A motor that loses 52 W is cooled by air driven forward between its body and a round shell. The fan turns on the motor's shaft, at the rear.

- Speed: 1,550 rpm, always clockwise seen from the rear.
- Air wanted: about 4 litres a second.
- Seat: a shoulder on the shaft, taken here as zero. Behind it is an M5 spigot, 10 mm long, with a flat 2 mm from its axis. A washer and lock nut clamp the fan.
- In front: a fixed oil cap, 32 mm across, ends 2.5 mm from the shoulder.
- Behind: the shell's perforated floor, 12 mm from the shoulder.
- Around: the shell's bore, 99 mm, with a 7 mm radius into the floor.
- Ambient up to 40 °C; wiped outside only.
- One for each motor, 3,000 a year.

At this volume a moulded fan would need its own tool. One piece of 1 mm sheet, cut by laser and bent, needs none.

A 28 mm hub carries six spokes, each with a blade 24 mm long and 13 mm wide, pitched at 35°. The blades run from radius 20 to 44. At their middle they move at 0.032 x 162 = 5.2 m/s, so without slip they would push air at 5.2 x tan 35° = 3.6 m/s. Over that ring's 4,800 mm² this is 17 litres a second, four times what is wanted; the rest is margin for slip and resistance, and a test has to confirm it.

The blades bend rearward, away from the oil cap, and stay 3.7 mm off the shell's floor. Their corners sweep to radius 46.4, which leaves 3 mm to the bore and 2 mm to the rounded corner. The 5.2 mm hole has a flat 2.1 mm from its centre, so the shaft drives the fan positively and the nut only clamps it.

The part in build123d (millimetres):

```python
"""Fan. Z points forward; the hub's front face, at Z = 1, seats on the shaft's shoulder."""

from math import cos, radians, sin
from build123d import *

SHEET, BEND_R = 1, 0.8  # the sheet's thickness and inside bend radius
FAN_R = 44
FAN_HUB = 28
BLADES = 6
BLADE_L = 24
BLADE_W = 13
BLADE_ANGLE = 35
SPOKE = 6
SPIGOT_D = 5
SPIGOT_FLAT = 2


def strip(points, radii, thickness):
    """Section of bent sheet: one face runs through the points, and the metal lies to its right."""
    with BuildSketch() as section:
        with BuildLine():
            FilletPolyline(points, radius=radii)
            offset(amount=thickness, side=Side.RIGHT)
        make_face()
    return section.sketch


root, pitch = SPOKE / 2 + 1, radians(BLADE_ANGLE)
blade = strip([(0, SHEET), (root, SHEET), (root + BLADE_W * cos(pitch), SHEET - BLADE_W * sin(pitch))], BEND_R + SHEET, SHEET)
with BuildPart() as fan:
    with BuildSketch():
        Circle(FAN_HUB / 2)
        with PolarLocations(FAN_R / 2, BLADES):
            Rectangle(FAN_R, SPOKE)
        Circle(SPIGOT_D / 2 + 0.1, mode=Mode.SUBTRACT)
        with Locations((SPIGOT_FLAT + 0.1, 0)):  # the flat that drives it
            Rectangle(2, SPIGOT_D, align=(Align.MIN, Align.CENTER))
    extrude(amount=SHEET)
    for k in range(BLADES):
        with BuildSketch(Plane.YZ.rotated((0, 0, 360 / BLADES * k)).offset(FAN_R - BLADE_L / 2)):
            add(blade)
        extrude(amount=BLADE_L / 2, both=True)

result = fan.part
```
